In two wrist joints of a robot, the thin steel cup of a strain wave gear is bolted down by the boss in its floor. This piece centres the boss and clamps it.

Datum: the boss's inner face, z into the cup.

- Boss: Ø23 mm, 3 mm thick, bore Ø11 mm, six M4 on a 17 mm circle.
- Carrier behind the boss: a Ø8 mm bore on the same axis, at least 6 mm deep. In one joint the first 3 mm of that are a loose washer with a Ø8.04 mm bore.
- Torque through the boss: up to 20 N m, by friction.
- In one of the joints it also holds a 4 × 9 × 4 mm ball bearing for the end of the input shaft, no deeper than z = 1 mm.
- Room: Ø34 mm inside the cup, and 11 mm up to the turning wave generator, screw heads included.
- Runs in grease; 800 a year.

Friction has to carry 20 N m at a radius of 8.5 mm. That is 2350 N, or 23.5 kN of clamping at the 0.1 of greasy faces, about 3.9 kN a screw. An M4 of class 12.9 can give 6 kN. I use C45 for the pressure under the heads, turned from bar and blackened.

Two steps turned in line do the centring. Ø10.99 fits the boss and Ø7.99 enters the carrier's bore by 5 mm, or by 2 mm where the washer lies between, so the cup runs true to the carrier whatever the screws do. The larger step stops 0.3 mm short of the carrier, so the Ø25 head always bears on the boss.

That head is 5 mm thick. With 4 mm of screw head it takes 9 of the 11 mm. The bearing presses into a Ø8.99 pocket, flush with the top, over a 1 mm relief that frees its inner ring. Between pocket and screw holes 1.75 mm of steel remains. Both joints use the same piece, and one leaves the pocket empty.

The part in OpenSCAD (millimetres):

```openscad
// Cup clamp. Centres and clamps a flexspline's boss; in one joint it also holds the bearing at the input shaft's end.

$fn = 96;

SNUG = 0.01;
NIP = 0.02;
M4_CLEAR = 4.5;
CUP_BOSS = 23;
CUP_BOSS_T = 3;
CUP_BORE = 11;
CUP_BOSS_PCD = 17;
CLAMP_T = 5;
CUP_PILOT = 8;
INPUT_INNER_OD = 9;
INPUT_INNER_WIDTH = 4;

PILOT_END = -8;
RELIEF = 7.5;
CHAMFER = 0.3;
eps = 0.01;

// The half section of the turned piece, with a lead-in chamfer on each outer corner.
module half_section() {
    pilot = (CUP_PILOT - SNUG) / 2;
    spigot = (CUP_BORE - SNUG) / 2;
    rim = (CUP_BOSS + 2) / 2;
    seat = (INPUT_INNER_OD - NIP / 2) / 2;
    relief = RELIEF / 2;
    step = 0.3 - CUP_BOSS_T;
    floor_z = CLAMP_T - INPUT_INNER_WIDTH;
    c = CHAMFER;
    lip = min(c, 0.4 * (seat - relief));  // the bearing's shoulder is narrow

    polygon([
        [0, PILOT_END],
        [pilot - c, PILOT_END], [pilot, PILOT_END + c],
        [pilot, step],
        [spigot - c, step], [spigot, step + c],
        [spigot, 0],
        [rim - c, 0], [rim, c],
        [rim, CLAMP_T - c], [rim - c, CLAMP_T],
        [seat + c, CLAMP_T], [seat, CLAMP_T - c],
        [seat, floor_z],
        [relief + lip, floor_z], [relief, floor_z - lip],
        [relief, 0],
        [0, 0]
    ]);
}

// Clearance holes on a bolt circle.
module clearance_ring(pcd, count, d, depth) {
    for (k = [0 : count - 1])
        rotate([0, 0, k * 360 / count])
            translate([pcd / 2, 0, -eps])
                cylinder(d = d, h = depth + 2 * eps);
}

difference() {
    rotate_extrude() half_section();
    clearance_ring(CUP_BOSS_PCD, 6, M4_CLEAR, CLAMP_T);
}
```
